This part holds the gear motor that drives one rear wheel of a tracked robot; 200 are needed a year. Distances are from the side plate's inner face and from the axle. The axle housing shows a round skirt there, 53.96 mm in diameter and 3.65 long, and four M4 screws come through at ±17.25 mm along the robot and ±29.9 up. The axle's gear, 52 mm over its teeth, runs 9 to 19 mm from the plate, and its shaft end, 20 mm thick, reaches 22.7. The motor's face lies at 28.65 mm, its axis 37.5 mm to one side of the axle: 42 mm gearhead, 22 mm pilot, four M4 on a 35 mm circle, 6 N m peak. Its pinion, 27 mm over the teeth, reaches 20.2 mm from the plate. On the axle's other side, also 37.5 mm away, the opposite motor's 36 mm round tail comes to 23.7 mm from the plate and may shift 5 mm either way. The hull leaves 41.8 mm above and 43 below.

Gear mesh depends on the distance between axle and motor, so one milled block of 6061-T6 holds both. A 7 mm plate carries the motor, and four 16 mm legs reach the side plate where the screws arrive, with M4 threads 10 mm deep.

A 54 mm bore between the legs cuts 0.5 mm into each one. These four hollows fit the housing's skirt and centre the mount on the axle. The same bore clears the gear by 1 mm all round.

The motor's screws are countersunk, because the axle's gear turns only 2.5 mm above the plate and passes over two of them. The countersinks of the other two, 9 mm wide, would break 1 mm out of the plate's rounded end. So the outline has a round, 12 mm in diameter, about each of these two screws, which leaves 1.5 mm of metal outside the countersink. A 22 mm hole lets the shaft end dip into the plate. On the far side the plate opens as a fork, 39 mm wide. The other motor's tail enters it and has the length to slide 5 mm toward the axle, with 1.5 mm above and below. The two axle housings can sit 0.4 mm apart in height, by the play in their side plates' slots, and a fork of 36.3 mm, with only 0.15 mm above and below, would then press on the tail. Between the fork's round end and the 22 mm hole a wall of 2 mm remains. Legs, outline and bores are cut from one side, so their positions agree.

CAD program (CadQuery, mm):

```python
"""Drive mount."""

import math
import cadquery as cq

CLEAR = {3: 3.4, 4: 4.5, 5: 5.5, 6: 6.6, 8: 9}  # clearance holes by thread
SUNK_HEAD = 2.24  # ISO 10642 head, in diameters
LEAD = 0.5  # lead-in chamfer
SIDE_X = 114.5
SIDE_T = 6.35
SIDE_IN_X = SIDE_X - SIDE_T
HOUSING_PILOT_D = 54
GEAR_SEAT_D = 20
SLOT_TRAVEL = 5  # of each rear axle from end to end, to tension its track; so the two axles can stand this far apart
DRIVE_MODULE = 1
DRIVE_TEETH = (25, 50)
DRIVE_OFFSET = DRIVE_MODULE * sum(DRIVE_TEETH) / 2
DRIVE_MOTOR_X = 79.5
DRIVE_MOUNT_T = 7
AXLE_BOLT_R = 34.5
DRIVE_LEGS = [(a * AXLE_BOLT_R / 2, b * AXLE_BOLT_R * math.sin(math.radians(60))) for a in (1, -1) for b in (1, -1)]
DRIVE_LEG_D, FORK_X, FORK_W = 16, -45, 48
SCREW_ROUND_D = 12  # about the two outer motor screws, whose countersinks would break out of the plate's end
TAIL_GAP = 1.5  # round the other motor's tail, as the two axles can differ in height
DRIVE_MOTOR = dict(gear=(42, 56), can=(40, 71), tail=(36, 37), pilot=22, bolts=(35, 4), shaft=12, key=(4, 10))


def level(z):
    return cq.Workplane("XY", origin=(0, 0, z))


def motor_face(body, motor, x, thickness):
    """Cuts the pilot bore and the countersunk screw holes of a gearhead that lies against z = 0."""
    circle, size = motor["bolts"]
    return (
        body.copyWorkplane(level(0).workplane(invert=True))
        .pushPoints([(x, 0)])
        .cskHole(motor["pilot"], motor["pilot"] + 2 * LEAD, 90)
        .copyWorkplane(level(thickness))
        .center(x, 0)
        .polarArray(circle / 2, 45, 360, 4)
        .cskHole(CLEAR[size], SUNK_HEAD * size, 90)
    )


def make_drive_mount():
    """Carries one gear motor by its face; the tail of the other lies in its fork, free to slide with its own axle.

    z = 0 is the motor's face and z = 28.65 the side plate's inner face; the axle is at x = y = 0, the motor toward +x.
    """
    reach, tail = SIDE_IN_X - DRIVE_MOTOR_X, DRIVE_MOTOR["tail"][0] + 2 * TAIL_GAP
    leg_x, leg_y = DRIVE_LEGS[0]
    end_r = DRIVE_MOTOR["gear"][0] / 2
    leg_w = DRIVE_LEG_D + 2

    plate = (
        level(0)
        .moveTo(FORK_X, -end_r)
        .lineTo(DRIVE_OFFSET, -end_r)
        .threePointArc((DRIVE_OFFSET + end_r, 0), (DRIVE_OFFSET, end_r))
        .lineTo(FORK_X, end_r)
        .close()
        .extrude(DRIVE_MOUNT_T)
    )
    fork = level(0).moveTo((FORK_X - leg_x) / 2, 0).rect(-FORK_X - leg_x, FORK_W).extrude(DRIVE_MOUNT_T)
    leg_pads = (
        level(0)
        .pushPoints([(-leg_x, 0), (leg_x, 0)])
        .slot2D(2 * leg_y + leg_w, leg_w, 90)
        .extrude(DRIVE_MOUNT_T)
    )
    screw_rounds = (
        level(0)
        .center(DRIVE_OFFSET, 0)
        .polarArray(DRIVE_MOTOR["bolts"][0] / 2, -45, 90, 2)
        .circle(SCREW_ROUND_D / 2)
        .extrude(DRIVE_MOUNT_T)
    )
    plate = plate.union(fork).union(leg_pads).union(screw_rounds)

    def turns_inward(edge):
        """Whether the outline turns inward at this upright edge, beside a leg or a screw round."""
        c = edge.Center()
        by_leg = abs(c.x) < leg_x + leg_w / 2 + 0.1 and abs(c.y) < FORK_W / 2 + 0.1
        by_screw = c.x > DRIVE_OFFSET + 1 and abs(math.hypot(c.x - DRIVE_OFFSET, c.y) - end_r) < 0.01
        return by_leg or by_screw

    plate = plate.edges("|Z").filter(turns_inward).fillet(5)
    tail_slot = (
        level(0)
        .moveTo(SLOT_TRAVEL - DRIVE_OFFSET - tail / 2, 0)
        .slot2D(2 * tail, tail)
        .extrude(DRIVE_MOUNT_T)
    )
    plate = plate.cut(tail_slot).edges("|Z").edges("<X").fillet(2)

    legs = level(0).pushPoints(DRIVE_LEGS).circle(DRIVE_LEG_D / 2).extrude(reach)
    housing = level(DRIVE_MOUNT_T).circle(HOUSING_PILOT_D / 2).extrude(reach - DRIVE_MOUNT_T)
    mount = plate.union(legs).cut(housing)
    mount = mount.copyWorkplane(level(reach)).pushPoints(DRIVE_LEGS).hole(4, 10)
    mount = motor_face(mount, DRIVE_MOTOR, DRIVE_OFFSET, DRIVE_MOUNT_T)
    return mount.copyWorkplane(level(DRIVE_MOUNT_T)).pushPoints([(0, 0)]).hole(GEAR_SEAT_D + 2)


result = make_drive_mount()
```
